Hoses and cables run down inside a forklift's moving mast stage and are clamped near its foot. Design the support for that clamp.

Take u forward from the hoses' centre plane and v inward from the inner face of the stage's side wall. The wall is 8 thick and exists only ahead of u = −1. Another stage's back wall slides past at u 22, and with the mast down a fixed beam stands behind, its face at u −15.2.

Upright lines pass at u = 0: an 18 mm hose at v 17, two 12 mm hoses side by side at v 34, and a 12 mm cable at v 52 with a 5 mm lead at u 9. They must go in from behind, with their ends already fitted.

The plastic clamp covers u −14 to 18 and v 4 to 78. Two M6 screws hold it from above at (−7, 70) and (11, 70). The lines weigh about 45 N; count on 100 N with jerks. One per truck, 300 a year.

The lines arrive with fittings on, so the support must be open at the rear. That makes it a small C of 7.94 mm S355 plate, cut, tapped and painted, and welded to the side wall.

It has the clamp's width of 32 mm and reaches 78 mm inward. That leaves 4 mm to the sliding wall ahead and only 1.2 mm to the beam behind, so it can't grow either way, and a jig must place it for welding. Even then the gap behind is too small: the mast's rollers, 123 mm in tracks of 124 mm, let this stage and the one it runs in each shift 0.5 mm back, which leaves 0.2 mm. Shelf and clamp must move 1.4 mm forward. That gives 2.6 mm on either side, and still 1.6 mm behind with the play taken up; the long lines easily bend that far. The notch runs from v 6 to 60 and as far forward as u 13, which clears every hose and the small lead. The 18 mm wide inner end takes the two M6 threads.

What remains ahead of the notch is a strip only 5 mm wide, and it carries the load: 100 N × 64 mm / 52.5 mm³ = 122 MPa, well within S355. The weld has just the 19 mm of wall that exists at this place.

CAD program (CadQuery, mm):

```python
"""Hose shelf, with x from the truck's rear and y from the mast's centre: u = x - 946, v = y + 135.06, and z = 0 is its underside."""

import cadquery as cq

T8 = 7.94
WEB_X = (1014, 1057, 1083)
STAGE3_BACK_X = 915
BACK_R = 26
STAGE3_BACK = [(WEB_X[2], -143), (STAGE3_BACK_X, -143, BACK_R), (STAGE3_BACK_X, 75, BACK_R), (1000, 143, BACK_R), (WEB_X[2], 143)]
HOSE_PULLEY_Y, HOSE_PULLEYS, HOSE_X = -33, [(4215, 85), (4040, 68), (3905, 50)], 946  # height, radius of the run
HOSE_CLAMP_SCREWS = [(HOSE_X - 7, -65), (HOSE_X + 11, -65)]


def rect(x0, x1, y0, y1):
    return cq.Workplane("XY").moveTo(x0, y0).lineTo(x1, y0).lineTo(x1, y1).lineTo(x0, y1).close()


result = (
    rect(HOSE_X - 14, HOSE_X + 18, STAGE3_BACK[0][1] + T8, -57)
    .extrude(T8)
    .cut(rect(HOSE_X - 20, HOSE_X + 13, HOSE_PULLEY_Y - HOSE_PULLEYS[0][1] - 11, -75).extrude(T8))
    .cut(cq.Workplane("XY").pushPoints(HOSE_CLAMP_SCREWS).circle(6 / 2).extrude(T8))
)
```
